A changing top overhangs the front of its chest, and this piece makes the overhang stiff.

- Datum: the chest's front face. The overhang's front edge, without its edging, is 99 mm ahead of it. The leaf must not rub on the chest.
- A 3 mm board, 840 mm wide, is glued on top.
- A 22 mm high edging strip covers the front edges of both.
- Barriers, 22 mm thick and 75 mm high, stand on that board, centred 407 mm either side of the middle. The overhang hangs from them.
- A parent leans on the middle of the front edge with 200 N.
- Knees and hands touch the underside.
- Needed each year: 2,000.

With the 3 mm board glued on, a 19 mm leaf makes up exactly the 22 mm that the edging covers. It is MDF, 840 x 98 mm, which leaves 1 mm to the chest.

Taken as a beam between the barriers, 814 mm apart, leaf and board together see 200 x 814 / 4 over 98 x 22² / 6, about 5 MPa. That is safe for MDF. How far the middle gives under a leaning parent should be tested.

Three countersunk holes at each end take 4 x 50 screws from below, 24, 49 and 74 mm behind the front edge. The screws pass through 22 mm and hold 28 mm in the barrier. Spread over the depth, they also keep the leaf from twisting when the load is at its edge.

The lower edges at the ends and the rear are rounded to 1 mm. The upper ones stay square, for a tight glue line. So does the lower front edge: rounded too, it would back only 21 of the edging's 22 mm, and the lowest 1 mm would stand free, with a groove behind it where hands touch. The end roundings run out at the front, so the edging's two lower corners are trimmed to them after gluing.

CAD program (OpenSCAD, mm):

```openscad
// Front leaf, drawn underside up: the origin is the middle of the underside, and y points to the front.

$fn = 96;

THICK = 22;
EDGE_R = 1; // on the faces that a hand meets
TRAY_W = 840;
LEAF_D = 100;
BARRIER_INSET = 2;
// one thin board is the whole changing surface; the edge band covers its glue line with the front leaf
DECK_T = 3;
BAND_T = 1;
TRAY_PLAY = 1; // between the leaf and the chest
LONG = [4, 50];
SCREW_PLAY = 0.5;
FRONT_LEAF_Y = [-75, -50, -25];
HANDS = [-1, 1];
BARRIER_X = TRAY_W / 2 - BARRIER_INSET - THICK / 2;
DECK_FRONT = BAND_T - LEAF_D;
FRONT_LEAF_D = -DECK_FRONT - TRAY_PLAY;

FRONT_LEAF_MID = DECK_FRONT + FRONT_LEAF_D / 2;
FRONT_LEAF_SCREWS = [for (h = HANDS, y = FRONT_LEAF_Y) [h * BARRIER_X, FRONT_LEAF_MID - y]];

LEAF_T = THICK - DECK_T;
EPS = 0.01;

// Section across the width, both ends rounded
module width_profile() {
    hull() {
        translate([-TRAY_W / 2, -LEAF_T])
            square([TRAY_W, LEAF_T - EDGE_R]);
        for (h = HANDS)
            translate([h * (TRAY_W / 2 - EDGE_R), -EDGE_R])
                circle(r = EDGE_R);
    }
}

// Section from back to front
module depth_profile() {
    hull() {
        translate([-FRONT_LEAF_D / 2, -LEAF_T])
            square([FRONT_LEAF_D, LEAF_T - EDGE_R]);
        translate([-FRONT_LEAF_D / 2 + EDGE_R, -EDGE_R])
            circle(r = EDGE_R);
        // the front one stays square, to back the edging
        translate([FRONT_LEAF_D / 2 - EDGE_R, -EDGE_R])
            square(EDGE_R);
    }
}

module board() {
    intersection() {
        rotate([90, 0, 0])
            linear_extrude(height = FRONT_LEAF_D + 2, center = true)
                width_profile();
        rotate([90, 0, 90])
            linear_extrude(height = TRAY_W + 2, center = true)
                depth_profile();
    }
}

// Screw hole with a 90 degree countersink, down from z = 0
module screw_hole() {
    translate([0, 0, -LONG[1]])
        cylinder(h = LONG[1] + EPS, d = LONG[0] + SCREW_PLAY);
    translate([0, 0, -LONG[0]])
        cylinder(h = LONG[0] + EPS, r1 = 0, r2 = LONG[0] + EPS);
}

module leaf() {
    difference() {
        board();
        for (p = FRONT_LEAF_SCREWS)
            translate(p)
                screw_hole();
    }
}

leaf();
```
